- Joins a small worm gear motor to the gear housing of a torch lifter. All positions are from the motor shaft's axis, x across and y along the gearbox.
- Gearbox face 32 x 46, from y -14.5 to 31.5, with M3 threads 5 deep at x ±9, y -8 and 25.
- Housing: flat face with M3 threads at x ±15, y -21 and 35.5; a flange rises 20.75 to one side of the axis.
- The pinion's 14 mm hub passes through; its far end runs in a fixed bush in the housing, and the motor must line up with that bush.
- Stall torque 0.95 N m.
- 300 a year, near a cutting flame.

The gearbox covers its own screws, so they have to go in from the housing side and lie flush. I countersink those four holes to 6.9 in a 3 mm plate, which leaves 1.25 mm of straight hole under the cone. An M3 x 6 screw then enters the gearbox by about 3 of its 5 mm of thread.

The pinion is already held at its far end by the bush, and a rigidly placed motor would fight it. The four housing holes are therefore 3.6 for M3 screws: the motor finds the bush's axis first and is then tightened. The middle hole is 15, so the hub keeps 0.5 mm all round.

The outline is 39 x 66, which clears the flange by 1.25 mm and holds both screw patterns. S235 sheet is laser-cut, then drilled and countersunk in a jig and zinc plated. Plain steel is strong enough at this thickness and doesn't mind the heat.

The part in CadQuery (millimetres):

```python
"""Lifter motor plate. ."""

import cadquery as cq

SIDES = (-1, 1)
CLEAR = {3: 3.4, 4: 4.5, 5: 5.5, 6: 6.6}
LIFT_PINION_HUB = 14
LIFT_PINION_Z = 58
GEAR_BOSS_ZS = (32, 98)
WORM_HOLES = [(s * 9, v) for s in SIDES for v in (-8, 25)]
WORM_PLATE_T, WORM_PLATE_W, WORM_PLATE_SCREWS = 3, 39, [(s * 15, v) for s in SIDES for v in (-21, 35.5)]

bottom, top = [z - LIFT_PINION_Z for z in GEAR_BOSS_ZS]

plate = (
    cq.Workplane("XY")
    .center(0, (bottom + top) / 2)
    .rect(WORM_PLATE_W, top - bottom)
    .extrude(WORM_PLATE_T)
    .edges("|Z")
    .fillet(2)
    .faces(">Z")
    .workplane(origin=(0, 0, 0))
    .hole(LIFT_PINION_HUB + 1)
    .faces(">Z")
    .workplane(origin=(0, 0, 0))
    .pushPoints(WORM_PLATE_SCREWS)
    .hole(2 * 1.8)  # wide, so that the motor finds the bush's axis
)

# countersunk gearbox screws
underside = cq.Workplane(cq.Plane(origin=(0, 0, 0), xDir=(-1, 0, 0), normal=(0, 0, -1)))
result = plate.copyWorkplane(underside).pushPoints(WORM_HOLES).cskHole(CLEAR[3], 6.9, 90)
```
